The hollow input shaft of a robot's forearm reducer is driven by a 6 mm wide toothed belt of 3 mm pitch, HTD profile, and must turn at three fifths of the speed of a motor whose pulley has 24 teeth. The shaft is 25 mm outside, with a 3 mm wide key whose top lies 13.7 mm from the axis; measured from its open end the belt's middle is at 5.5 mm, and a ring of bolt heads starts at 12.5 mm, leaving a 46 mm circle free. The belt is slipped on from the open end already looped round the motor's pulley, which guides it on that side; peak torque is 0.88 N m at up to 3,750 rpm, and 3,000 are needed a year.

Three fifths of the speed asks for 24 x 5 / 3 = 40 teeth, a pitch diameter of 38.2 mm. The belt pulls with only 0.88 / 0.0191 = 46 N, so 6061 aluminium is enough, anodised against wear. The blank is turned, the keyway broached and the teeth milled.

The teeth are 7 mm wide for the 6 mm belt. One 41 mm flange stands on the side of the bolt heads and clears their 46 mm circle. The other end has none, so the loop slides on, and the motor's pulley keeps the belt from leaving there.

The key carries the torque. An M2 set screw on its top stops the pulley sliding. It sits in the root of one groove and ends 0.7 mm below it, so the belt never touches it. Above the keyway 3.5 mm of metal remain under the teeth. The 1.5 mm long collar behind the flange is only 27.5 mm across, so the keyway slits it; this does no harm, as the collar carries no load.

The model, in CadQuery:

```python
"""J4 pulley. Its flanged end, at z = 0, lies 12 mm from the shaft's open end, and z runs toward that end."""

import math
import cadquery as cq


def polar(radius, angle):
    return radius * math.cos(math.radians(angle)), radius * math.sin(math.radians(angle))


LEAD_IN = 0.3
KEY_WIDTH, KEY_TOP, KEY_REACH = 3, 13.7, 13.9
PITCH, TEETH, BORE, LENGTH, SCREW = 3, 40, 25, 10, 2
PULLEY_BOSS, PULLEY_FLANGE, PULLEY_LIP, TIP_STOCK = 1.5, 3, 2, 0.1
PITCH_LINE = 0.38
HTD_GROOVE, HTD_FLARE = (1.28, 0.91, 0.3), 7  # HTD 3M: depth, root radius, tip radius; degrees that each flank opens

tip_diameter = round(PITCH * TEETH / math.pi - 2 * PITCH_LINE, 2)
radius = tip_diameter / 2
belt_middle = (PULLEY_FLANGE + LENGTH) / 2


def tooth_groove():
    """For each groove a tip radius, the root and a tip radius, with a flared flank between each two."""
    depth, root, tip = HTD_GROOVE
    flank_way = cq.Vector(*polar(1, HTD_FLARE))
    across = cq.Vector(*polar(1, HTD_FLARE + 90))
    centre = cq.Vector(radius - depth + root, 0)
    foot = centre + across * (root + tip)
    along = foot.dot(flank_way)
    corner = foot + flank_way * (math.sqrt(along**2 + (radius - tip) ** 2 - foot.Length**2) - along)
    land = 180 / TEETH
    side = [
        centre + across * root,
        corner - across * tip,
        corner + cq.Vector(*polar(tip, (HTD_FLARE - 90 + land) / 2)),
        corner + cq.Vector(*polar(tip, land)),
    ]
    side = [(p.Length, math.degrees(math.atan2(p.y, p.x))) for p in side]
    return [(r, -a) for r, a in reversed(side)] + [(radius - depth, 0)] + side


# blank, with its edges broken
boss = BORE / 2 + 1.25
flange = round(tip_diameter + 2 * PULLEY_LIP) / 2
rim = radius + TIP_STOCK
pulley = (
    cq.Workplane("XZ")
    .polyline([
        (boss - LEAD_IN, 0),
        (boss, LEAD_IN),
        (boss, PULLEY_BOSS),
        (flange - LEAD_IN, PULLEY_BOSS),
        (flange, PULLEY_BOSS + LEAD_IN),
        (flange, PULLEY_FLANGE - LEAD_IN),
        (flange - LEAD_IN, PULLEY_FLANGE),
        (rim, PULLEY_FLANGE),
        (rim, LENGTH - LEAD_IN),
        (rim - LEAD_IN, LENGTH),
        (BORE / 2 + LEAD_IN, LENGTH),
        (BORE / 2, LENGTH - LEAD_IN),
        (BORE / 2, LEAD_IN),
        (BORE / 2 + LEAD_IN, 0),
    ])
    .close()
    .revolve(360, (0, 0, 0), (0, 1, 0))
)

# teeth
groove = tooth_groove()
teeth = cq.Workplane("XY", origin=(0, 0, PULLEY_FLANGE)).circle(100)
for k in range(TEETH):
    p = [polar(r, a + k * 360 / TEETH) for r, a in groove]
    teeth = teeth.lineTo(*p[0]) if k else teeth.moveTo(*p[0])
    teeth = (
        teeth.threePointArc(p[1], p[2])
        .lineTo(*p[3])
        .threePointArc(p[4], p[5])
        .lineTo(*p[6])
        .threePointArc(p[7], p[8])
    )
pulley = pulley.cut(teeth.close().extrude(LENGTH - PULLEY_FLANGE + 0.2))

# keyway
pulley = pulley.cut(cq.Workplane("XY").box(KEY_REACH, KEY_WIDTH, LENGTH, centered=(False, True, False)))

# The key carries the torque; a set screw on its top keeps the wheel from sliding.
set_screw_thread = (
    cq.Workplane("YZ", origin=(radius, 0, belt_middle))
    .circle(SCREW / 2)
    .extrude(-round(radius - KEY_TOP, 1))
)

result = pulley.cut(set_screw_thread)
```
